- Front half of a peristaltic pump head; the user opens it to change the tube and must see inside.
- Datum: joint with the rear half z = 0, rotor axis x = y = 0, +y up, +z toward the user.
- Tube: silicone, 9.6 mm outside, 2.4 mm wall, centred on z = 0. It leaves upward at x ±6, y 43.
- Rotor: rollers reach a 23.7 mm radius; end plate 48 mm across, z 8.1 to 11.1.
- Bush: 28.1 mm flange, z 15.5 to 20, with six edge notches, pressed in from inside.
- Rear half: 7.5 mm spigots, 3 mm long, at (±32, −12) and (±32, 29), round #8-32 screws. Catches at 30° and 150°, outer face at radius 32.6, end at z −12. Openings for snap arms at the same angles, 6.6 mm wide, radius 32.6 to 35.9.
- A second head may seat on this one at z 26, at the four screw places.
- Two screws, with 9.5 mm washers, clamp with 600 N each; 0.64 N m reaction.
- Water, mild detergent.
- 2,000 a year.

Clear polycarbonate, injection moulded and annealed, shows the tube and has the toughness for parts that snap. The joint runs through the tube's centre, so race and grooves open straight out of the mould.

A race radius of 27.5 mm leaves 3.8 mm at the rollers, 0.8 of two tube walls, which closes the bore. The wall behind it is 4 mm, and 3.2 mm where the openings for the two barbs cut into it. The grooves are 9.3 mm, tight enough to grip the 9.6 mm tube.

Two arms, 6 mm wide and 2.6 mm thick, reach over the catches with 0.5 mm barbs. They bend 0.6 mm, a strain of about 1.5 × 2.6 × 0.6 / 12.9² = 1.4%. The barbs' 30° faces let go at a pull, and openings through the web let the mould form them.

Four ribbed bosses rise to z = 26 for the screws or a second head. Under a 9.5 mm washer they carry 600 / 56 = 11 MPa. The bush presses into a straight 3 mm land against a lip, and six small keys stop it from turning.

The model, in CadQuery:

```python
"""Front housing."""

from math import atan2, degrees, hypot, radians, tan
import cadquery as cq

POSTS = [(x, y) for x in (-32, 32) for y in (-12, 29)]
SLOT_BACK = 4.5  # the rotor shaft's slotted end lies this far behind the bosses' seats, so that a second head's shaft can enter it
TUBE_BORE, TUBE_WALL = 4.8, 2.4
TUBE_D = TUBE_BORE + 2 * TUBE_WALL
RACE_R = 27.5
RACE_H = 8
GROOVE_D, GROOVE_X, GUIDE_D, NECK_TOP, NECK_W, NECK_LIP = 9.3, 6, 15.2, 43, 28, 3
DRAFT = 1
RING_R, RING_H, STEP_R, STEP_H, HUB_R, HUB_H = 31.5, 11, 28, 16.5, 17.5, 21.5
RECESS_R, RECESS_H, SEAT_H, WINDOW_D = 25, 13.5, 20, 25.5
WEB_T, WEB_W, RIB_T, RIB_FOOT = 3, 68, 2.2, 21
GATE_AT, GATE_D, GATE_H = (-20, 0), 6, 1
FRONT_BOSS_D = 10.6
FRONT_BOSS_H = HUB_H + SLOT_BACK
SOCKET_COLLAR_D = 11.8
BOSS_HOLE = 4.4
SPIGOT_D, SPIGOT_H, SPIGOT_LEAD, SPIGOT_PLAY = 7.5, 3, 0.25, 0.1  # plain spigots locate the halves
SNAPS = (30, 150)
SNAP_R = 32.5
SNAP_L = 12
SNAP_W = 6
SNAP_T = 2.6
BARB = 0.5
BARB_SLOPE = tan(radians(30))  # of the face that holds: it lets go at a pull, whatever the friction
BUSH_D = 28
BUSH_L = 7.1
BUSH_HUB_L = 2.6
BUSH_LAND = 3
NOTCH_R, NOTCH_DEPTH, NOTCHES = 1.5, 1, 6  # keys of the housing lie in the bush's notches
CHAMFER = 0.4


def turned(*outline, fillet=0, beyond=0):
    """A round body about Z, from its (radius, z) outline.

    A fillet rounds the corners above z = 0 that lie beyond the given radius.
    """
    section = cq.Sketch().polygon([*outline, outline[0]])
    if fillet:
        corners = cq.selectors.BoxSelector((beyond, 0.01, -1), (2 * RING_R, 2 * HUB_H, 1))
        section = section.vertices(corners).fillet(fillet)
    return cq.Workplane("XZ").placeSketch(section).revolve(360, (0, 0, 0), (0, 1, 0))


LOOP_R = RACE_R - TUBE_D / 2
GUIDE_R = (GROOVE_X**2 + NECK_TOP**2 - LOOP_R**2) / (2 * (LOOP_R - GROOVE_X))
GUIDE_ARC = degrees(atan2(NECK_TOP, GROOVE_X + GUIDE_R))


def guide(d, past=0):
    """Half a round channel that leaves the race on a tangent and ends upright at the top of the neck."""
    centre = GROOVE_X + GUIDE_R
    return (
        cq.Workplane("XZ", origin=(0, NECK_TOP, 0))
        .moveTo(GROOVE_X - d / 2, 0)
        .threePointArc((GROOVE_X, d / 2), (GROOVE_X + d / 2, 0))
        .close()
        .revolve(GUIDE_ARC + past, (centre, 0, 0), (centre, 1, 0))
        .rotate((centre, NECK_TOP, 0), (centre, NECK_TOP, 1), -past)
    )


def rib(reach, height):
    gusset = (
        cq.Workplane()
        .center((RIB_FOOT + reach) / 2, 0)
        .rect(reach - RIB_FOOT, RIB_T)
        .extrude(height, taper=DRAFT / 2)
    )
    above = (
        cq.Workplane("XZ")
        .polyline([(RIB_FOOT, STEP_H - 0.5), (reach, height - 0.5), (reach, height + 1), (RIB_FOOT, height + 1)])
        .close()
        .extrude(RIB_T, both=True)
    )
    return gusset.cut(above)


def housing_outside(boss_d, boss_h):
    """Both halves part on z = 0 and have their neck toward +Y."""
    lean = tan(radians(DRAFT))
    spout = guide(GUIDE_D, -2)
    half = turned(
        (0, 0), (RING_R, 0), (RING_R - lean * RING_H, RING_H), (STEP_R, RING_H), (STEP_R - lean * (STEP_H - RING_H), STEP_H),
        (HUB_R, STEP_H), (HUB_R - lean * (HUB_H - STEP_H), HUB_H), (WINDOW_D / 2 + 0.05, HUB_H), (WINDOW_D / 2, SEAT_H), (0, SEAT_H),
        fillet=1.2, beyond=BUSH_D / 2,
    )

    # the web between neck and bosses
    (x, low), (_, high) = POSTS[2:]
    web = (
        cq.Workplane()
        .moveTo(-WEB_W / 2, low)
        .lineTo(WEB_W / 2, low)
        .lineTo(WEB_W / 2, high)
        .lineTo(x - 3, high + 1)
        .radiusArc((NECK_W / 2 - 0.5, NECK_TOP - 1), 18)
        .lineTo(0.5 - NECK_W / 2, NECK_TOP - 1)
        .radiusArc((3 - x, high + 1), 18)
        .lineTo(-WEB_W / 2, high)
        .close()
        .extrude(WEB_T, taper=DRAFT)
    )
    lip = (
        cq.Workplane(origin=(0, NECK_TOP - NECK_LIP / 2, 0))
        .rect(NECK_W, NECK_LIP)
        .extrude(GUIDE_D / 2 + 0.4, taper=3 * DRAFT)
    )
    half = half.union(web).union(lip).union(spout).union(spout.mirror("YZ"))

    for x, y in POSTS:
        half = half.union(rib(hypot(x, y), boss_h - 1).rotate((0, 0, 0), (0, 0, 1), degrees(atan2(y, x))))
    boss = turned((0, 0), (boss_d / 2, 0), (boss_d / 2 - 0.6 * lean * boss_h, boss_h), (0, boss_h))
    for x, y in POSTS:
        half = half.union(boss.translate((x, y, 0)))
    return half


def snap_prism(width, *outline):
    """A (radius, z) outline on +X, whose sides close toward -Z."""
    lean, z = tan(radians(DRAFT)), 2 * SNAP_L
    low, high = width / 2 - lean * z, width / 2 + lean * z
    sides = cq.Workplane("YZ").polyline([(-low, -z), (low, -z), (high, z), (-high, z)]).close().extrude(2 * SNAP_R)
    return cq.Workplane("XZ").polyline(outline).close().extrude(width, both=True).intersect(sides)


def at_snaps(shape):
    return [shape.rotate((0, 0, 0), (0, 0, 1), angle) for angle in SNAPS]


BARB_Z = -SNAP_L - BARB / BARB_SLOPE
ARM_FACE = [(SNAP_R + 0.3, 0), (SNAP_R + 0.2, 0.2 / BARB_SLOPE - SNAP_L), (SNAP_R - BARB, BARB_Z)]  # root, and the barb's face


def snap_arm():
    """It bends 0.6 under about 9 N, and lets go at a pull of about as much; its lead-in is 25 degrees."""
    back, tip = ARM_FACE[0][0] + SNAP_T, BARB_Z - 2.5
    return snap_prism(SNAP_W, *ARM_FACE, (SNAP_R - BARB, tip + 2.1), (SNAP_R + BARB, tip), (back - 0.6, tip), (back, 0))


def barb_window():
    """The room of the mould's blade that forms the barb's face."""
    return snap_prism(SNAP_W, (ARM_FACE[0][0] + 0.1, RING_H), *ARM_FACE, (RING_R - 0.5, BARB_Z), (RING_R - 0.9, RING_H))


def housing_room(boss_h):
    """Race, plate recess, the bush's seat with its keys, the two tube grooves and the screw holes."""
    lean, seat, seat_l = tan(radians(DRAFT)), BUSH_D / 2, BUSH_L - BUSH_HUB_L
    groove = guide(GROOVE_D, 1)
    room = turned(
        (0, 0), (RACE_R, 0), (RACE_R - 0.6 * lean * RACE_H, RACE_H), (RECESS_R, RACE_H), (RECESS_R - lean * (RECESS_H - RACE_H), RECESS_H),
        (seat + CHAMFER, RECESS_H), (seat, SEAT_H - BUSH_LAND), (seat, SEAT_H), (0, SEAT_H),
        fillet=0.6, beyond=HUB_R,
    )
    key = turned((0, 1 - seat_l), (NOTCH_R - 0.3, 1 - seat_l), (NOTCH_R - 0.15, 0), (0, 0))
    key = key.translate((seat - NOTCH_DEPTH + NOTCH_R, 0, SEAT_H))
    for i in range(NOTCHES):
        room = room.cut(key.rotate((0, 0, 0), (0, 0, 1), i * 360 / NOTCHES))
    room = room.union(groove).union(groove.mirror("YZ"))
    hole = turned((0, -SPIGOT_H), (BOSS_HOLE / 2 + 0.26, -SPIGOT_H), (BOSS_HOLE / 2, boss_h), (0, boss_h))
    for x, y in POSTS:
        room = room.union(hole.translate((x, y, 0)))
    return room


def front_outside():
    half = housing_outside(FRONT_BOSS_D, FRONT_BOSS_H)
    collar_h = SPIGOT_H + 1.5
    collar = turned((0, 0), (SOCKET_COLLAR_D / 2, 0), (SOCKET_COLLAR_D / 2 - 0.1, collar_h), (0, collar_h))
    for x, y in POSTS:
        half = half.union(collar.translate((x, y, 0)))
    # a dished pad beside the hub
    pad = turned((0, 0), (GATE_D / 2, 0), (GATE_D / 2 - 0.4, GATE_H), (GATE_D / 2 - 1.2, GATE_H), (GATE_D / 2 - 2, 0.2), (0, 0.2))
    half = half.union(pad.translate((*GATE_AT, STEP_H)))
    for window in at_snaps(barb_window()):
        half = half.cut(window)
    return half


half = front_outside()
for arm in at_snaps(snap_arm()):
    half = half.union(arm)
half = half.cut(housing_room(FRONT_BOSS_H))
r, deep = SPIGOT_D / 2 + SPIGOT_PLAY, SPIGOT_H + 0.2
socket = turned((0, 0), (r + SPIGOT_LEAD, 0), (r, 0.5), (r, deep), (0, deep))
for x, y in POSTS:
    half = half.cut(socket.translate((x, y, 0)))

result = half
```
